Needed: 180 a year of the piece that joins two folding blades to a drone's rotor motor.

The motor's top face has a 12 mm pilot, 4 mm high, and four M4 threads, 8 mm deep, on a 31 mm circle. The blades pivot 36 mm from the axis on either side. Their roots are 26 mm in diameter and 12 mm high and rest on this piece. From above, an M6 bolt passes a cover plate and each root, and reaches 8.8 mm below it. Each blade can swing 144 degrees either way, across the piece's top.

At 3,200 r/min each 95 g blade pulls outward with 1.9 kN, about half of it taken by the cover plate. Thrust is 165 N and torque 7.5 N m in all. The piece must run true and is out in rain and dust.

It spins at 3,200 r/min, so it must be symmetrical and true: I mill it from 6061-T6, with all holes in one setting, then tumble and anodise it.

The thickness follows from the blade bolts. At 10 mm the M6 threads hold 8.8 mm of bolt. About 0.95 kN on 6 x 8.8 mm is 18 MPa, and puts only 4 MPa on the 22 x 10 mm left beside each hole. Thrust bends that section harder: 83 N per blade, acting about 0.3 m from the axis and so 0.264 m beyond the bolt, is 22 N m. If this piece took it all, without the cover plate's help, 22 x 10²/6 = 367 mm³ would see 60 MPa, or 64 MPa with the pull. 6061-T6 yields at about 275 MPa, so 10 mm is enough.

The plan is a bar of 98 x 28 mm, a little wider than the blade roots, with a 46 mm disc in the middle round the motor's screws. Fillets of 8 mm blend the two.

The torque puts about 120 N on each of the four M4 screws. Their heads sit in counterbores 8 mm wide and 4 mm deep, flush with the top, so a swinging blade cannot catch them. The 12 mm bore fits the motor's pilot.

The part in build123d (millimetres):

```python
"""Propeller hub."""

import math
from build123d import *

PROP_PCD = 31
MOTOR_PILOT = 12
HUB_L = 98
HUB_W = 28
HUB_D = 46
HUB_T = 10
BLADE_BOLT = 36
HUB_COUNTERBORE = (8, 4)
SIN, COS, TAN = (lambda a, f=f: f(math.radians(a)) for f in (math.sin, math.cos, math.tan))
ADD = Mode.ADD
CUT = Mode.SUBTRACT
X, Y, Z = Vector(1, 0, 0), Vector(0, 1, 0), Vector(0, 0, 1)


def circle_of(d, count, start=45):
    return [(d / 2 * COS(start + 360 * k / count), d / 2 * SIN(start + 360 * k / count)) for k in range(count)]


PLANES = {"x": (Plane.YZ, X), "y": (Plane.XZ, Y), "z": (Plane.XY, Z)}


def prism(axis, sketch, span, mode=ADD):
    """Extrudes a sketch along an axis; it is drawn in (y, z), (x, z) or (x, y)."""
    plane, way = PLANES[axis]
    add(extrude(Pos(way * min(span)) * (plane * sketch), abs(span[1] - span[0]), dir=way, mode=Mode.PRIVATE), mode=mode)


def rods(axis, centres, d, span, mode=ADD):
    """Round pads along an axis, or holes."""
    with BuildSketch() as sketch:
        with Locations(*centres):
            Circle(d / 2)
    prism(axis, sketch.sketch, span, mode)


def holes(axis, centres, d, span):
    rods(axis, centres, d, span, CUT)


O = [(0, 0)]
THROUGH = (-400, 400)


def hub_outline():
    with BuildSketch() as sketch:
        SlotOverall(HUB_L, HUB_W)
        Circle(HUB_D / 2)
        fillet(sketch.vertices().filter_by(lambda v: abs(v.X) < HUB_D / 2 and abs(v.Y) > 1), 8)
    return sketch.sketch


with BuildPart() as hub:
    prism("z", hub_outline(), (0, HUB_T))
    holes("z", O, MOTOR_PILOT, THROUGH)
    holes("z", circle_of(PROP_PCD, 4), 4.5, THROUGH)
    holes("z", circle_of(PROP_PCD, 4), HUB_COUNTERBORE[0], (HUB_T - HUB_COUNTERBORE[1], HUB_T))
    holes("z", circle_of(2 * BLADE_BOLT, 2, 0), 6, THROUGH)  # M6

result = hub.part
```
